An air valve sits on the flat roof of a robot's control cabinet and needs a cover against dust and hands. Datum is the valve's centre on the roof.

The valve is 70 mm wide and 44 mm high, and its coil reaches 57 mm forward. Its hoses dive through the roof 75 mm to the left and right, in bushes of 30 mm. Behind it, the robot's mounting block begins at 81 mm. Two threaded M5 spacers, 70 mm high, stand 100 mm to the left and right. The front is free for 150 mm.

Exhaust air must leave toward the front. Service staff take the cover off from above. Nothing loads it except an elbow now and then. Volume: 200 a year.

A box of 1.5 mm DC01, open below, does this with four bends and no welding. It is 240 mm wide, which takes in hoses and spacers, and 158 mm deep. That leaves 2 mm to the block behind and 20.5 mm in front of the coil.

The height follows from the spacers: 70 + 1.5 = 71.5 mm, so the rim just meets the roof when the top rests on them. Two 5.5 mm holes in the top take the screws.

The front has four slots of 64 x 4 mm for the exhaust, 4 mm apart. They fill a field of 64 x 28 mm, 14 mm above the rim and 20 mm off the middle. One open window of that size wouldn't keep hands out: fingers pass 28 mm and touch the coil 20.5 mm behind it. Behind a slot of 4 mm, ISO 13857 asks for a distance of only 2 mm. The slots still leave the air about 1020 mm2. The corners are left open by a small relief, so the four sides fold without tearing.

The sheet is too limp to tumble, so the laser-cut blank's edges are brushed before bending.

The model, in CadQuery:

```python
"""Valve cover. The valve vents through the slots in its front, which keep fingers off its coil."""

import cadquery as cq

SHEET_T = 1.5
VALVE_COVER = (158, 240, 71.5)
VALVE_WINDOW = (64, 28)  # the field that the slots fill
VALVE_SLOT_H = 4  # of each slot, and of the bar between two; a higher one lets fingers in
VALVE_WINDOW_Y = 20
CLEAR = {5: 5.5}
VALVE_POST_Y = 100


def folded(plane, width, height, length, t=SHEET_T):
    """A sheet with two sides folded down; its top is at Z = 0."""
    x, r = width / 2, 2 * t  # r is the outer radius of the bends, t the inner one
    return (
        cq.Workplane(plane)
        .moveTo(x, -height)
        .lineTo(x, -r)
        .tangentArcPoint((-r, r))
        .lineTo(r - x, 0)
        .tangentArcPoint((-r, -r))
        .lineTo(-x, -height)
        .lineTo(t - x, -height)
        .lineTo(t - x, -r)
        .tangentArcPoint((t, t))
        .lineTo(x - r, -t)
        .tangentArcPoint((t, -t))
        .lineTo(x - t, -height)
        .close()
        .extrude(length / 2, both=True)
    )


length, width, height = VALVE_COVER

# The corners keep a relief for the bends.
corner = 2 * SHEET_T + 0.5
cover = folded("XZ", length, height, width - 2 * corner).union(
    folded("YZ", width, height, length - 2 * corner)
)

slot = (
    cq.Sketch()
    .rect(VALVE_WINDOW[0], VALVE_SLOT_H)
    .vertices()
    .fillet(min(3, VALVE_SLOT_H / 4))
)
window = (length / 2, VALVE_WINDOW_Y, 14 + VALVE_WINDOW[1] / 2 - height)
slots = (
    cq.Workplane("YZ", origin=window)
    .rarray(1, 2 * VALVE_SLOT_H, 1, 4)
    .placeSketch(slot)
    .extrude(-SHEET_T)
)

posts = (
    cq.Workplane("XY")
    .pushPoints([(0, side * VALVE_POST_Y) for side in (-1, 1)])
    .circle(CLEAR[5] / 2)
    .extrude(-SHEET_T)
)

result = cover.cut(slots).cut(posts)
```
